- Job: brace an upright frame plate that carries a rocker's pin, so that thrust along the pin doesn't bend the plate. Two braces share each plate, 130 mm to either side of the pin.
- Datum: the plate's face, and the floor. The sizes are those of the tighter of two places. The deck's underside is at 630 mm. The next cross beam's face is 535 mm away, and its lower flange, with its top at 455 mm, reaches 62.5 mm toward the plate.
- The pin's axis is at 350 mm. Its boss has a radius of 85 mm.
- A battery box, its top at 422 mm, begins 243 mm from the plate.
- Thrust: 20 kN along the pin, half of it to each brace.
- Deck and beams are joined by welds along their corners.
- 240 a year.

The thrust acts 280 mm below the deck, where a plate alone would have to resist it in its weak direction. A knee of 25 mm S235 plate, laser-cut, turns that into bending in its own plane.

Its upright edge starts at 260 mm, 90 mm below the pin's axis, so it backs the plate on both sides of the load. The lower edge runs level for 40 mm, then slopes up to 455 mm at 260 mm from the plate. At the battery box it is already at about 440 mm, 18 mm above the lid. Beyond the slope it runs level, on top of the cross beam's flange, to the next beam.

At the height of 455 mm the sloped part is 260 mm wide. There 10 kN x 105 mm on 282,000 mm³ gives 4 MPa, so stiffness, not strength, is what it adds.

Corners at the deck and the far beam are cut off by 20 mm to clear the existing welds.

The part in CadQuery (millimetres):

```python
"""Pivot knee. Backs a pivot beam against the rocker's lengthwise thrust."""

import cadquery as cq

HEIGHT = 650
DECK_T = 20
CHANNEL_H = 200
UNDER_DECK = HEIGHT - DECK_T
EDGE_Z = UNDER_DECK - CHANNEL_H
BAY = 560
GIRDER_T = 25
CROSS_T = 25
SNIPE = 20
WEB_Z = EDGE_Z + GIRDER_T
BAY_CLEAR = BAY - CROSS_T
KNEE_Z = 260
KNEE_L = 260
outline = [
    (0, KNEE_Z),
    (2 * SNIPE, KNEE_Z),
    (KNEE_L, WEB_Z),
    (BAY_CLEAR - SNIPE, WEB_Z),
    (BAY_CLEAR, WEB_Z + SNIPE),
    (BAY_CLEAR, UNDER_DECK - SNIPE),
    (BAY_CLEAR - SNIPE, UNDER_DECK),
    (SNIPE, UNDER_DECK),
    (0, UNDER_DECK - SNIPE),
]
thickness = CROSS_T

result = cq.Workplane("XY").polyline(outline).close().extrude(thickness / 2, both=True)
```
